Needed: 400 rods a year for a double-acting air cylinder that works a clamp linkage. The rod pulls with up to 1,670 N, pushes with up to 1,790 N, and moves 62 mm.

Lengths run from the shoulder at the linkage end.
- Linkage end: a fork head with an M10 thread 18 mm deep. Between it and the shoulder lies a 1 mm steel flag with a 10.2 mm hole, which the rod must centre.
- Piston: its front face is at 168 mm. It is 16 mm long with a 10.1 mm bore, sealed on the rod by an O-ring 3 to 5 mm inside, and held by an M10 lock nut 11.4 mm high.
- Between them: a 16 mm bush, a polyurethane lip seal and a wiper, fitted over the piston end. They sweep nothing nearer than 70 mm to the shoulder.
- The rod must be held against turning while it is tightened.

Seal and bush decide the surface: C45 bar, hard chromed and then finish ground to 15.96 mm. Both ends are turned down to 10 mm and threaded M10.

The linkage stud is 16 mm long. Its first millimetre is a plain 10 mm collar that centres the flag. A relief of 7.7 mm behind it lets the thread run out, and full pull gives 36 MPa there. The piston spindle is 29 mm long and stays plain for its first 14.5 mm, so the O-ring seals on a smooth surface. The thread begins just before the nut and reaches through it.

A 2 mm taper at the piston end opens the seal and wiper gently as they slide on. Spanner flats, 13 mm across, lie 4 to 16 mm from the shoulder, where no seal passes.

The part in CadQuery (millimetres):

```python
"""Piston rod."""

import math
import cadquery as cq

POINT = math.tan(math.radians(20))  # slope of the taper at the piston end, 20 degrees to the axis
CRANK_R = 28
OVER_CENTRE = 1
FORK_X = CRANK_R + OVER_CENTRE
END_X = 130
NECK_L = 26
HEAD_L = 24
TUBE_SHOWN = 94
SPIGOT_L = 5
ROD_SIZE, ROD_D, STUD_L, COLLAR_L, RELIEF_D, RELIEF_END = 16, 15.96, 16, 1, 7.7, 4
SPINDLE_L = 29
ROD_LEAD = 2
FLATS_AF = 13
FLATS_AT = 4
FLATS_L = 12
PISTON_L = 16
FOOT_H = 3
FLAG_T = 1
TUBE_X = END_X + HEAD_L
BOTTOM_X = TUBE_X + TUBE_SHOWN
FLAG_X = FORK_X + NECK_L
ROD_X = FLAG_X + FLAG_T
PISTON_X = BOTTOM_X - SPIGOT_L - FOOT_H - PISTON_L
ROD_L = PISTON_X - ROD_X


def rod_profile():
    """Radius and height, from the stud in the fork head, whose collar centres the flag, to the spindle in the piston."""
    end, bevel = ROD_L + SPINDLE_L, ROD_LEAD * POINT
    return [(4, -STUD_L), (5, 1 - STUD_L), (5, -RELIEF_END), (RELIEF_D / 2, -RELIEF_END), (RELIEF_D / 2, -COLLAR_L), (5, -COLLAR_L), (5, 0), (ROD_D / 2 - 0.3, 0), (ROD_D / 2, 0.3),
            (ROD_D / 2, ROD_L - ROD_LEAD), (ROD_D / 2 - bevel, ROD_L), (5, ROD_L), (5, end - 1), (4, end)]


rod = (
    cq.Workplane("XZ")
    .polyline([(0, -STUD_L), *rod_profile(), (0, ROD_L + SPINDLE_L)])
    .close()
    .revolve(360, (0, 0, 0), (0, 1, 0))
)

# spanner flats
flats = (
    cq.Workplane("YZ")
    .pushPoints([(side * (FLATS_AF / 2 + ROD_SIZE) / 2, FLATS_AT + FLATS_L / 2) for side in (1, -1)])
    .rect(ROD_SIZE - FLATS_AF / 2, FLATS_L)
    .extrude(ROD_SIZE, both=True)
)

result = rod.cut(flats)
```
